Four posts hold two clamp bars at a fixed height above the base plate of a car battery tray. We need 1,200 posts a year.

Measured from the foot, on the post's axis:
- The foot stands on a flat, round 22 mm lug. An M6 countersunk screw comes up through it and enters the post by 18.4 mm, with threadlocker, at 8 N m.
- The bar's ear, also 22 mm round, seats at 63 mm. Its M6 screw enters by 18 mm at 5 N m and is undone at every battery change. The foot joint must stay tight when it is.
- Seen from the front, the battery's widest part ends 13 mm to one side of the axis.
- Worst load: 330 N sideways, acting through the bar 90 mm above the foot.
- The post is in plain view on a polished show car, and lives in damp and vibration.

The sideways load puts 330 x 0.09 = 30 N m on the foot. A plain round post 22 mm across fills the lug and stays 2 mm clear of the battery. Its stress at the foot is about 32 MPa, far below the yield of 6061-T6, so the wide foot matters more than strength. The rear screw pulls about 6.7 kN, and the load shifts that pressure 4.5 mm off centre. That is well inside the foot, though its far edge opens a little. The same wide face resists turning when the bar screw is undone.

The post is turned from round bar, with both ends faced to hold the 63 mm.

Each end has a blind M6 thread 21 mm deep, so neither screw bottoms. The drill goes 4 mm deeper at full diameter to give the tap room, and 10 mm of solid metal remains between the two drill points. The thread mouths are chamfered to 7.4 mm, and the outer edges are broken by 0.3 mm.

The model, in build123d:

```python
"""Standoff."""

from build123d import *

POST_D = 22
POST_LENGTH = 63
POST_CHAMFER = 0.3
POST_THREAD, POST_DRILL = 21, 25  # depths in each end
THREAD_D, THREAD_PITCH = 6, 1
TAP_DRILL = THREAD_D - THREAD_PITCH
DRILL_POINT = 0.3 * TAP_DRILL
THREAD_MOUTH = 7.4


def tapped_hole(thread, drill):
    """A blind M6 hole with a chamfered mouth, from z = 0 downward."""
    mouth, major, core = THREAD_MOUTH / 2, THREAD_D / 2, TAP_DRILL / 2
    with BuildPart() as hole:
        with BuildSketch(Plane.XZ):
            Polygon((0, 0), (0, -drill - DRILL_POINT), (core, -drill), (core, -thread), (major, -thread),
                    (major, major - mouth), (mouth, 0), align=None)
        revolve()
    return hole.part


hole = tapped_hole(POST_THREAD, POST_DRILL)
with BuildPart() as standoff:
    with BuildSketch():
        Circle(POST_D / 2)
    extrude(amount=POST_LENGTH)
    chamfer(standoff.edges().filter_by(GeomType.CIRCLE), POST_CHAMFER)
    with Locations(Rot(180, 0, 0), Pos(0, 0, POST_LENGTH)):
        add(hole, mode=Mode.SUBTRACT)

result = standoff.part
```
